This housing joins a 90 mm square motor to the block that carries an AGV wheel, and encloses the gears. Datum is the block's face, on the motor's axis. The wheel's axle lies 18 mm below.

On the axle:
- a 49.98 mm spigot from the block, to 13.7 mm, with an O-ring;
- a ring gear, 49.7 mm across, to 26.7 mm, which must not touch the case;
- a steel thrust plate, 46.4 mm across and 1 mm thick, at 26 to 27 mm, which rests on the case;
- two ball bearings, 24 × 7 mm, at 27.5 to 34.5 and 41.5 to 48.5 mm;
- an input gear 29.6 mm across, its teeth centred at 53.5 mm, pushed sideways with 354 N at peak.

On the motor's axis: an 80 mm pilot, 5 mm long, with an O-ring. The pinion's middle is 12 mm in front of the motor's face.

Four M8 screws on a 104 mm circle, at the corners, run from motor to block. A 4 mm dowel clocks each joint, at 24 mm sideways and 38 mm up, on opposite sides. Quantity is 300 a year.

The gears decide the length: teeth centred at 53.5 mm plus 12 mm to the motor's face make 65.5 mm. The outside follows the motor's 90 mm square.

Gear alignment depends on the spigot bore and the bearing seat being concentric. Milling from 6061-T6 bar allows both to be cut in one set-up. A 50 mm bore, 27 mm deep, takes spigot, ring gear and thrust plate; the 24 mm bearing bore continues from its floor. Two circlip grooves between the bearings locate their outer rings, so the bore needs no inner shoulder and stays straight through.

From the other side, an 80 mm bore, 17 mm deep, takes the motor's pilot and the spur gears. A curved pocket above the axle, 48 mm deep from the motor's face, opens into that room and removes about 0.1 kg.

The offset axle leaves the thinnest wall, 2 mm, below the 50 mm bore. The ring gear does not bear on it. The outside is painted with the seats masked.

CAD program (FreeCAD, mm):

```python
"""Gear case. Origin: on the motor's axis, in the face that lies on the block."""

import math
import FreeCAD as App
import Part
from FreeCAD import Vector

LEAD = 0.5  # lead-in of the two large bores
BREAK = 0.3  # chamfer on the outer edges, the bearing bore and the dowel holes
GRIP = 0.02  # off a hole that holds a bought dowel
TIGHT = 0.01  # off a ground bore that grips a bearing seat or a needle cup (N6)
CLEARANCE = {3: 3.4, 4: 4.5, 5: 5.5, 6: 6.6, 8: 9}
DRILL_POINT = 140
REAM_STOCK, REAM_RUN_OUT = 0.2, 1  # the drilled hole is this much smaller and deeper than the reamed one
OUTPUT_BEARING = (20, 42, 15)  # taper roller bearing 32004 X
SUN_BEARING = (9, 24, 7)  # 609
SHAFT_SEAL = (30, 42, 7)  # DIN 3760 A
PLANET_SHIM = (6, 12, 0.5)  # DIN 988
CASE_CLIP = (25.2, 1.2, 4.4, 2.6, 2, 5.5)
CLIP_PLAY = 0.1  # in the groove
CASE_DOWEL = (4, 12, 7)  # ISO 8734
BLOCK_T = 45
MODULE = 0.6
PINION_TEETH = 12
GEAR_TEETH = 48
OFFSET = MODULE * (PINION_TEETH + GEAR_TEETH) / 2  # the motor lies this far over the axle
SUN_W = 12
RING_D = 50  # the bore in the case
SUN_SPACER = (9.1, 12, 7)  # bore, outside, length; it spreads the sun bearings
FRAME, FRAME_CORNER, CASE_L = 90, 6, 65.5
BOLT_PCD = 104  # four M8
RING_SEAT_DEPTH = 27
MOTOR_PILOT_D, SPUR_ROOM_DEPTH = 80, 17
GREASE_POCKET_R, GREASE_POCKET_W, GREASE_POCKET_ARC, GREASE_POCKET_DEPTH = 40, 20, 70, 48
CASE_DOWEL_AT, MOTOR_DOWEL_AT = (24, 38), (-24, 38)  # they clock the case on the block and the motor on the case
NOSE_SEAT_DEPTH = 37
SEAL_SLEEVE = (OUTPUT_BEARING[0] - TIGHT, SHAFT_SEAL[0], 8)  # bore, outside, length
BEARING_SPACER = (20.1, 26, 4)  # between the inner rings, ground to suit each pair for 0.02 of preload as pressed and clamped
SHOULDER_L = 2
CARRIER_T = 8
CASE_X = BLOCK_T / 2
NOSE_X = CASE_X - NOSE_SEAT_DEPTH
OUTER_BEARING_X = NOSE_X + SEAL_SLEEVE[2]
SPACER_X = OUTER_BEARING_X + OUTPUT_BEARING[2]
INNER_BEARING_X = SPACER_X + BEARING_SPACER[2]
SHOULDER_X = INNER_BEARING_X + OUTPUT_BEARING[2]
CARRIER_FACE_X = SHOULDER_X + SHOULDER_L + CARRIER_T
PLANET_X = CARRIER_FACE_X + PLANET_SHIM[2]
SUN_BEARING_X = PLANET_X + SUN_W
SUN_SPACER_X = SUN_BEARING_X + SUN_BEARING[2]
GEAR_BEARING_X = SUN_SPACER_X + SUN_SPACER[2]
CASE_CLIPS_X = (SUN_SPACER_X, GEAR_BEARING_X - CASE_CLIP[1])


def polar(radius, angle):
    return radius * math.cos(math.radians(angle)), radius * math.sin(math.radians(angle))


BOLTS = [polar(BOLT_PCD / 2, 45 + 90 * k) for k in range(4)]


def blind_hole(d, depth, pilot, deeper):
    """The profile of a tapped or reamed hole, with its pilot and the drill's point, from z = 0 inward."""
    point = pilot / 2 / math.tan(math.radians(DRILL_POINT / 2))
    return [(d + 2 * BREAK, 0), (d, BREAK), (d, depth), (pilot, depth), (pilot, depth + deeper), (0, depth + deeper + point)]


def reamed(d, depth):
    return blind_hole(d, depth, round(d - REAM_STOCK, 1), REAM_RUN_OUT)


def bored(d, depth, lead=LEAD):
    """The profile of a flat-bottomed bore with its lead-in."""
    return [(d + 2 * lead, 0), (d, lead), (d, depth), (0, depth)]


def through(d, length, lead=BREAK):
    """The profile of a hole that is chamfered at both ends."""
    return [(d + 2 * lead, 0), (d, lead), (d, length - lead), (d + 2 * lead, length), (0, length)]


def hole(profile, at, down=False):
    """The solid that a hole takes away, along +Z or down from the point at."""
    points = [Vector(d / 2, 0, -z if down else z) for d, z in profile] + [Vector(0, 0, 0)]
    section = Part.Face(Part.makePolygon(points + points[:1]))
    return section.revolve(Vector(0, 0, 0), Vector(0, 0, 1), 360).translated(Vector(*at))


def grease_pocket_outline(z):
    centre = Vector(0, -OFFSET, z)
    start, end = 90 - GREASE_POCKET_ARC / 2, 90 + GREASE_POCKET_ARC / 2
    inner, outer = GREASE_POCKET_R - GREASE_POCKET_W / 2, GREASE_POCKET_R + GREASE_POCKET_W / 2

    def at(radius, angle):
        return centre + Vector(*polar(radius, angle), 0)

    start_tip = at(GREASE_POCKET_R, start) + Vector(*polar(GREASE_POCKET_W / 2, start - 90), 0)
    end_tip = at(GREASE_POCKET_R, end) + Vector(*polar(GREASE_POCKET_W / 2, end + 90), 0)
    arcs = [
        Part.Arc(at(outer, start), at(outer, 90), at(outer, end)),
        Part.Arc(at(outer, end), end_tip, at(inner, end)),
        Part.Arc(at(inner, end), at(inner, 90), at(inner, start)),
        Part.Arc(at(inner, start), start_tip, at(outer, start)),
    ]
    return Part.Face(Part.Wire([arc.toShape() for arc in arcs]))


case = Part.makeBox(FRAME, FRAME, CASE_L, Vector(-FRAME / 2, -FRAME / 2, 0))
case = case.makeFillet(FRAME_CORNER, [e for e in case.Edges if abs(e.CenterOfMass.z - CASE_L / 2) < 1])
case = case.makeChamfer(BREAK, [e for e in case.Edges if abs(e.CenterOfMass.z - CASE_L / 2) > 1])

cutters = [Part.makeCylinder(CLEARANCE[8] / 2, CASE_L, Vector(x, y, 0)) for x, y in BOLTS]

# seats of the spigot and the two ball bearings, and room for the ring gear
cutters.append(hole(bored(RING_D, RING_SEAT_DEPTH), (0, -OFFSET, 0)))
cutters.append(hole(through(SUN_BEARING[1], CASE_L - SPUR_ROOM_DEPTH - RING_SEAT_DEPTH), (0, -OFFSET, RING_SEAT_DEPTH)))
for x in CASE_CLIPS_X:
    cutters.append(Part.makeCylinder(CASE_CLIP[0] / 2, CASE_CLIP[1] + CLIP_PLAY, Vector(0, -OFFSET, x - CLIP_PLAY / 2 - CASE_X)))

cutters.append(hole(reamed(CASE_DOWEL[0] - GRIP, CASE_DOWEL[2]), (*CASE_DOWEL_AT, 0)))

# the motor's pilot, and room for the spur stage
cutters.append(hole(bored(MOTOR_PILOT_D, SPUR_ROOM_DEPTH), (0, 0, CASE_L), down=True))
cutters.append(hole(reamed(CASE_DOWEL[0] - GRIP, CASE_DOWEL[2]), (*MOTOR_DOWEL_AT, CASE_L), down=True))
cutters.append(grease_pocket_outline(CASE_L - GREASE_POCKET_DEPTH).extrude(Vector(0, 0, GREASE_POCKET_DEPTH)))

for cutter in cutters:
    case = case.cut(cutter)

result = case.removeSplitter()
Part.show(result)
```
